The welded base of a die casting machine needs its upright side wall on the operator's side. Sizes run rearward from the inner face of the front cross wall, and upward from the floor.
- Stands on a sole plate at 25 mm and carries a 40 mm thick flange from 600 mm.
- Meets the rear wall at 3,195 mm.
- Behind a cross wall at 1,555 to 1,575 mm it closes an oil tank.
- Ahead of that wall lies a scrap pit with its floor at 245 mm. Castings must come out through this side, by an opening of at least 550 x 200 mm.
- A band covers the outside from 500 mm up. A pipe bracket is welded on at 185 mm, and a door guide at 1,315 mm.
- A 48 mm water pipe passes at 85 mm, 78 mm high, and is welded in.
- A sliding foot puts 20 kN on the flange anywhere over the pit.
- 60 a year.

This wall has to carry the slide, hold oil at one end and let castings out at the other. One flat plate does all three. I cut it by laser from 20 mm S235, which welds readily to the sole, flange and cross walls.

The window is 660 x 235 mm, from 235 to 895 mm. Its sill is level with the pit floor, so scrap rakes straight out. Its top stops at 480 mm, 20 mm below the outer band. That leaves a strip 120 mm deep over the opening. With 20 kN at mid-span and no help from the flange, the strip sees 20,000 x 660 / 4 over 48,000 mm³, about 69 MPa. The corners have a 15 mm radius, so that no crack starts there.

The tank end stays unpierced. The only other hole is 48 mm, for the water pipe.

The part in CadQuery (millimetres):

```python
"""Near bed web.

x runs forward, and the inner face of the front cross wall is at x = 315; z is the height above the floor.
"""

import cadquery as cq

BASE_REAR = -2900
BASE_STEP = 335
DECK_Z = 600
SOLE_T = 25
WEB_T = 20
WINDOW_X, WINDOW_Z = (-580, 80), (245, 480)  # castings and scrap come out here
WATER_X = 230
WATER_Z = (78, 445)
WATER_D = 48

window = (
    cq.Workplane("XZ")
    .center(sum(WINDOW_X) / 2, sum(WINDOW_Z) / 2)
    .rect(WINDOW_X[1] - WINDOW_X[0], WINDOW_Z[1] - WINDOW_Z[0])
    .extrude(WEB_T, both=True)
    .edges("|Y")
    .fillet(15)
)

water = (
    cq.Workplane("XZ")
    .center(WATER_X, WATER_Z[0])
    .circle(WATER_D / 2)
    .extrude(WEB_T, both=True)
)

web = (
    cq.Workplane("XY", origin=(BASE_REAR + WEB_T, 0, SOLE_T))
    .box(BASE_STEP - BASE_REAR - 2 * WEB_T, WEB_T, DECK_Z - SOLE_T, centered=(False, True, False))
    .cut(window)
    .cut(water)
)

result = web
```
